- Gathers water from two floor slots of a pool cleaner and leads it up into the filter. Datum: top of the hull's floor sheet, at its centre.
- Slots below: 460 × 22 mm, at y ±45.
- Filter above: its underside is 29.7 mm over the sheet. A soft gasket between is 6.7 mm thick when squeezed, 222 × 162 mm outside and 200 × 140 mm inside. The filter's inlet recess is 186 × 126 mm.
- Eight M4 studs stand on the sheet at x ±70 and ±210, y ±99.
- The hull is 217 mm wide inside and 556 mm long.
- Two motor housings, 80 mm across, lie along x in the hull, from x ±130 to ±261 at y 0. Their undersides are 23.8 mm over the sheet.
- 55 m³/h of chlorinated water with grit and plasters; up to 150 N from the filter above.
- No dirty water may get past it.
- 120 a year.

This is a shallow tray turned upside down, needed 120 times a year: a job for vacuum-formed ABS, trimmed on the router. It starts as a 3 mm sheet: forming stretches it to nearly 1.2 times its area, which leaves about 2.6 mm on average. The model has some 2.65 mm throughout; the real sides come out thinner than the flats. The sides lean 10° to leave the mould, and the top edges have a 6 mm radius so that the sheet doesn't thin too far there.

Gasket and filter fix the top at 23 mm. That leaves 0.8 mm under the motor housings, for the sealant under the flange and the spread in the formed height together, so the nuts must draw the flange down until the sealant is thin. The body is 500 × 180 mm, so it spans both slots and still leaves a flat top for the 162 mm gasket. A 186 × 120 mm throat opens inside the gasket.

The tight place is the 20 mm of height inside. Each end beyond the throat carries 30% of the flow: 0.0046 m³/s through about 20 × 168 mm is 1.4 m/s, enough to keep grit moving.

A 16 mm flange all round takes the eight studs and gives a broad face for sealant.

The model, in build123d:

```python
"""Hood."""

import math
from build123d import *

HOOD, HOOD_H, HOOD_T, HOOD_FLANGE, HOOD_DRAFT, HOOD_R = (500, 180, 25), 23, 2.65, 16, 10, 6
HOOD_THINNING = 0.85  # the inside's step in at its foot, in wall thicknesses: with the lean, the sides are drawn as thick as the flats
HOOD_SCREWS = [(x, y) for x in (-210, -70, 70, 210) for y in (-99, 99)]
THROAT = (186, 120, 14)
CLEAR = {3: 3.4, 4: 4.5, 5: 5.5, 6: 6.6}


def pad(size, z=0, grow=0):
    """A rounded rectangle (length, width, radius) at height z."""
    with BuildSketch() as sketch:
        RectangleRounded(size[0] + 2 * grow, size[1] + 2 * grow, size[2] + grow)
    return Plane.XY.offset(z) * sketch.sketch


def hood_body(inset):
    """The hood's hump, outside or inside, with its flange."""
    slope, lift, side = math.tan(math.radians(HOOD_DRAFT)), HOOD_T - inset, inset * HOOD_THINNING
    with BuildPart() as body:
        loft([pad(HOOD, lift, -side), pad(HOOD, HOOD_H - inset, -side - slope * (HOOD_H - HOOD_T))], ruled=True)
        fillet(body.edges().group_by(Axis.Z)[-1], HOOD_R - inset)
        extrude(pad(HOOD, lift, HOOD_FLANGE + 10 * inset), -HOOD_T - 2 * inset)
        fillet([e for e in body.edges() if abs(e.center().Z - lift) < 1e-6 and abs(e.center().X) < HOOD[0] / 2 + 1 and abs(e.center().Y) < HOOD[1] / 2 + 1], 2 + inset / 2)
    return body.part


with BuildPart() as hood:
    add(hood_body(0))
    add(hood_body(HOOD_T), mode=Mode.SUBTRACT)
    extrude(pad(THROAT, HOOD_H), -2 * HOOD_T, mode=Mode.SUBTRACT)
    with Locations(*((x, y, HOOD_T) for x, y in HOOD_SCREWS)):
        Hole(CLEAR[4] / 2, 2 * HOOD_T)

result = hood.part
```
